A small stepper motor shakes a rack of sample tubes 2 mm each way at 400 rpm. Between motor and rack frame a part is needed that turns rotation into this stroke.

Datum: motor's mounting face, shaft upward.
- Shaft: 5 mm diameter with a 0.5 mm flat, ending at 24 mm.
- A mounting plate covers the face up to 8 mm. Screw heads reach 11 mm, no nearer than 19 mm to the shaft's axis.
- The rack frame has a cross slot 21.06 mm wide, from 21 to 27 mm. A 6801 ball bearing (12 by 21 by 5 mm, inner ring 14.9 mm outside) runs in it and sits on this part.
- Load: 21 N alternating; motor torque up to 0.28 N m.
- Acid drips are possible.
- Yearly need: 400.

The bearing seat must run 2 mm off the motor's axis. I turn seat and hub on one centre and ream the 5 mm shaft bore 2 mm beside it, in a jig. That makes one piece with no added crank pin.

The hub is 16 mm across and starts 10 mm above the motor's face, clear of the plate. A 14 mm shoulder, smaller than the bearing's 14.9 mm inner ring, puts the bearing at 21.5 to 26.5 mm, inside the slot's height. The seat is 12.01 mm for a light press.

On its thin side the seat keeps 6 - 2 - 2.5 = 1.5 mm of wall round the bore, enough in steel even for the 140 N that the motor's full torque gives at 2 mm. An M3 set screw enters from the thick side, where 7.5 mm of metal holds its thread, and presses on the shaft's flat. 304 stands occasional drips without a coating, though hydrochloric acid can pit it in time.

The model, in build123d:

```python
"""Eccentric. Its origin lies on the axis of hub and seat, at the hub's underside: 10 mm above the motor's face, which is at LIFT_Z in the heights below. The motor's axis is at y = -2."""

from functools import cache
from build123d import *

DOWN = (0, 0, -1)
RIGHT = (1, 0, 0)
BACK = (0, 1, 0)
SEAT_PRESS = 0.01
NEMA17_SHAFT = 5
SLIDER_H = 13
B6801 = (12, 21, 5, 14.9)
LIFT_Z = 60
LIFT_T = 8
LIFT_TOP = LIFT_Z + LIFT_T
SHAKER_Z = LIFT_TOP + SLIDER_H
THROW = 2
ECCENTRIC_D = 16
ECCENTRIC_Z = 70
HANGING = (Align.CENTER, Align.CENTER, Align.MAX)
CUT = Mode.SUBTRACT


def facing(point, way, across=None):
    """A place at point whose z runs along way."""
    return Plane(point, x_dir=across or (BACK if abs(Vector(way).X) > 0.9 else RIGHT), z_dir=way).location


def holes(points, way, d, depth, lead_in=0):
    """Holes from points on a face that looks along way."""
    with Locations(*[facing(p, way) for p in points]):
        Cylinder(d / 2, depth, align=HANGING, mode=CUT)
        if lead_in:
            Cone(d / 2, d / 2 + lead_in, lead_in, align=HANGING, mode=CUT)


def turned(*profile):
    """Revolves (radius, z) corners about z."""
    with BuildSketch(Plane.XZ) as section:
        Polygon(*profile, align=None)
    revolve(section.sketch, Axis.Z)


ECCENTRIC_HUB = SHAKER_Z + 0.5 - ECCENTRIC_Z
ECCENTRIC_SET = 5


@cache
def make_eccentric():
    r, pin, top = ECCENTRIC_D / 2, (B6801[0] + SEAT_PRESS) / 2, ECCENTRIC_HUB + B6801[2]
    with BuildPart() as eccentric:
        turned((0, 0), (r - 0.3, 0), (r, 0.3), (r, ECCENTRIC_HUB - 1.5), (pin + 1, ECCENTRIC_HUB - 1.5), (pin + 1, ECCENTRIC_HUB), (pin, ECCENTRIC_HUB), (pin, top - 0.3), (pin - 0.3, top), (0, top))
        holes([(0, -THROW, 0)], DOWN, NEMA17_SHAFT, top, 0.3)
        holes([(0, r, ECCENTRIC_SET)], BACK, 3, r + THROW)
    return eccentric.part


result = make_eccentric()
```
